- Two of these balance a 13.5 kg sliding window, each through its own toothed belt. With its 0.22 kg belt clamp, each side needs 6.75 kg.
- It hangs in an upright plastic tube of 66 mm bore, 893 mm deep from the mouth. It must hang straight and not scrape.
- Datum: the middle of the belt clamp, on the tube's axis. With the window shut it is 65 mm below the tube's mouth; it sinks 500 mm as the window opens.
- The clamp is 44 mm wide, 60 mm high and 12 mm thick. The belt's middle runs 3.5 mm from its seating face. Two M5 threads go through it, 26 mm apart at mid-height.
- Belt pull: 66 N.
- Solvent vapour can reach the tube; 15 to 30 °C.
- 40 a year.

The tube sets the material. The weight itself must be about 6.5 kg, and there is 393 mm of height left once the 500 mm travel is taken off 893. In aluminium, a 62 mm bar would have to be some 800 mm long. Stainless 304 does it in 330 mm, without paint that could chip or rust that could fall.

Bright round bar needs no turning on its outside. At 62 mm it has 2 mm of room all round. Its volume of 0.825 litres gives 6.5 kg (x 7.93 kg/l).

The top 70 mm is milled from both sides to a 10 mm tang. Its seat lies 3.5 mm off the bar's axis, which puts the belt's middle on that axis, so the weight hangs nearly plumb. The tang is 10 mm longer than the clamp, which stays clear of the shoulder. Two countersunk M5 screws hold the clamp, with no heads to catch in the tube.

At either end of the travel, at least 30 mm of tube is left.

CAD program (OpenSCAD, mm):

```openscad
// Counterweight.

$fn = 96;

CLEAR = 5.5;       // clearance hole for M5
SUNK_HEAD = 2.24;  // ISO 10642, in diameters
WALL = 10;
BELT_T = 3;
CLAMP_BASE = 2;
CLAMP_PITCH = 26;
WEIGHT_D = 62;
WEIGHT_L = 260;
WEIGHT_TANG = 70;
WEIGHT_FLAT = CLAMP_BASE + BELT_T / 2;
CHAMFER = 3;

top = WEIGHT_TANG / 2;
eps = 0.01;

// A box between its limits.
module block(x0, x1, y0, y1, z0, z1) {
    translate([x0, y0, z0])
        cube([x1 - x0, y1 - y0, z1 - z0]);
}

// A round bar from z0 to z1, chamfered at its low end.
module bar(d, z0, z1, c) {
    rotate_extrude()
        polygon([
            [0, z0],
            [d / 2 - c, z0],
            [d / 2, z0 + c],
            [d / 2, z1],
            [0, z1]
        ]);
}

// Clearance hole for an ISO 10642 screw, going up from its head at z = 0.
module countersink(d, depth) {
    translate([0, 0, -eps]) {
        cylinder(h = depth + 2 * eps, d = CLEAR);
        // the 90 degree head widens by eps over the overlap
        cylinder(h = 0.62 * d + eps, r1 = SUNK_HEAD * d / 2 + eps, r2 = d / 2);
    }
}

difference() {
    bar(WEIGHT_D, -top - WEIGHT_L, top, CHAMFER);

    // flats on both sides of the tang
    block(-WEIGHT_D, WEIGHT_D, -WEIGHT_D, WEIGHT_FLAT, -top, top + eps);
    block(-WEIGHT_D, WEIGHT_D, WEIGHT_FLAT + WALL, WEIGHT_D, -top, top + eps);

    // clamp screws
    for (s = [-1, 1])
        translate([s * CLAMP_PITCH / 2, WEIGHT_FLAT + WALL, 0])
            rotate([90, 0, 0])
                countersink(5, WALL);
}
```
